Job: the upright back member of a hand slide that raises a syringe head. Heights are from the top of the horizontal slide it hangs on; widths from the centre line; depths from this part's back face; all in mm.

Behind it is that slide's end face, 64 wide and 48 high, with M5 threads at ±10.5, 25 and 43 below the top, and 3 mm dowels standing out 6 at ±12, 10 below.

An end plate closes each end. It has a tongue 34.9 wide and 2 long, from depth 6 to 16, and M5 screws at ±23, depth 10.

A carriage 60 wide passes at depth 21. Its 36 mm core stops against an 8 mm collar at each end plate. Its centre must travel from 30 below to 100 above.

A jammed needle tips the part backwards with 14 N m. The nearest thing underneath is 108 below. Yearly need: 60.

Travel sets the length. 130 mm of travel, the 36 mm core and two 8 mm collars need 182 mm. I make it 200, which gives 148 mm of travel, from 34 below the datum to 114 above.

The carriage passes only 21 mm from the back, so nothing may stand proud of the 20 mm deep bar. A channel 35 mm wide and 14 deep runs the full length. The mounting screws' 5 mm heads sit on its 6 mm floor, well under the carriage, and the end plates' tongues seat in the same channel.

The screws lie 17 and 35 mm from the lower end. With the joint hinging at its top edge, 14 N m puts about 120 N on each of the lower two, which is little for M5. One dowel has a round hole and the other a slot.

Milled from 6061-T6 and anodised black: at 60 a year an extrusion die would not pay. Plain grooves run along back and sides, and each end has two M5 threads, 11 mm deep.

CAD program (FreeCAD, mm):

```python
"""Lift base. x runs upward from mid-length, which is 40 above the top of the horizontal slide; z is the depth from the back."""

import FreeCAD as App
import Part
from FreeCAD import Vector

TAP_DRILL = {3: 2.5, 4: 3.3, 5: 4.2, 6: 5.0, 8: 6.8}
PITCH = {3: 0.5, 4: 0.7, 5: 0.8, 6: 1.0, 8: 1.25}
CLEAR = {3: 3.4, 4: 4.5, 5: 5.5, 6: 6.6, 8: 9.0}
FOOT_H = 20
BOX_H = 100
DECK_T = 6
DECK_Z = FOOT_H + BOX_H + DECK_T
DOWEL_SLIP = 3.02
DOWEL_SLOT = 5
BASE_PLATE = (108, 193, 12)
LIFT_DOWEL_Y = 12
SLIDE_W, BASE_H, CHANNEL = 64, 20, (35, 14)
BACK_GROOVE, BACK_GROOVE_Y, SIDE_GROOVE = (5, 4), 20, (4, 3)
LIFT_L = 200
LIFT_FOOT_Z = 186
END_SCREW = (23, 10)
END_THREAD = 11
AXIS_H = 35
CARRIAGE_H = 28
CROSS_PLATE = (60, 60, 10)
MOUNT_Y = 10.5
FEED_MOUNT_Z = (25, 43)
CARRIAGE_TOP = AXIS_H + CARRIAGE_H / 2
CROSS_Z = DECK_Z + BASE_PLATE[2]
FEED_Z = CROSS_Z + 2 * CARRIAGE_TOP + CROSS_PLATE[2]
PX = Vector(1, 0, 0)
NX = Vector(-1, 0, 0)
PZ = Vector(0, 0, 1)
NZ = Vector(0, 0, -1)


def pair(span, at=0):
    return [at - span / 2, at + span / 2]


def block(x, y, z):
    return Part.makeBox(x[1] - x[0], y[1] - y[0], z[1] - z[0], Vector(x[0], y[0], z[0]))


def drill(at, way, d, depth, lead=0):
    """A hole into a face that looks along way."""
    hole = Part.makeCylinder(d / 2, depth, at, way * -1)
    if lead:
        hole = hole.fuse(Part.makeCone(d / 2 + lead, d / 2, lead, at, way * -1))
    return hole


def tap(at, way, size, depth):
    """A blind thread, with the drilled hole below it."""
    return drill(at, way, size, depth).fuse(drill(at, way, TAP_DRILL[size], depth + 2 * PITCH[size]))


FEED_BACK_X = FEED_Z - LIFT_FOOT_Z - LIFT_L / 2  # the top of the horizontal slide (the feed), along x
LIFT_MOUNTS = [(FEED_BACK_X - z, y) for z in FEED_MOUNT_Z for y in pair(2 * MOUNT_Y)]
LIFT_DOWELS = [(FEED_BACK_X - END_SCREW[1], y) for y in pair(2 * LIFT_DOWEL_Y)]
FLOOR_T = BASE_H - CHANNEL[1]


def dowel_slot(x, y):
    """The second dowel's slot, which points at the first dowel's hole."""
    r = DOWEL_SLIP / 2
    h = DOWEL_SLOT / 2 - r
    a, b = Vector(x + r, y - h, 0), Vector(x + r, y + h, 0)
    c, d = Vector(x - r, y + h, 0), Vector(x - r, y - h, 0)
    wire = Part.Wire([
        Part.LineSegment(a, b).toShape(),
        Part.Arc(b, Vector(x, y + h + r, 0), c).toShape(),
        Part.LineSegment(c, d).toShape(),
        Part.Arc(d, Vector(x, y - h - r, 0), a).toShape(),
    ])
    return Part.Face(wire).extrude(Vector(0, 0, FLOOR_T))


length = LIFT_L
holes = LIFT_MOUNTS
d = CLEAR[5]
dowels = LIFT_DOWELS

base = block(pair(length), pair(SLIDE_W), (0, BASE_H))
base = base.cut(block(pair(length), pair(CHANNEL[0]), (FLOOR_T, BASE_H)))
for side in (-1, 1):
    base = base.cut(block(pair(length), pair(BACK_GROOVE[0], side * BACK_GROOVE_Y), (0, BACK_GROOVE[1])))
    base = base.cut(block(pair(length), pair(2 * SIDE_GROOVE[1], side * SLIDE_W / 2), pair(SIDE_GROOVE[0], BASE_H / 2)))
for x, y in holes:
    base = base.cut(drill(Vector(x, y, BASE_H), PZ, d, BASE_H))
base = base.cut(drill(Vector(*dowels[0], 0), NZ, DOWEL_SLIP, FLOOR_T, 0.3))
base = base.cut(dowel_slot(*dowels[1]))
for way in (PX, NX):
    for y in pair(2 * END_SCREW[0]):
        base = base.cut(tap(Vector(way.x * length / 2, y, END_SCREW[1]), way, 5, END_THREAD))

result = base.removeSplitter()
Part.show(result)
```
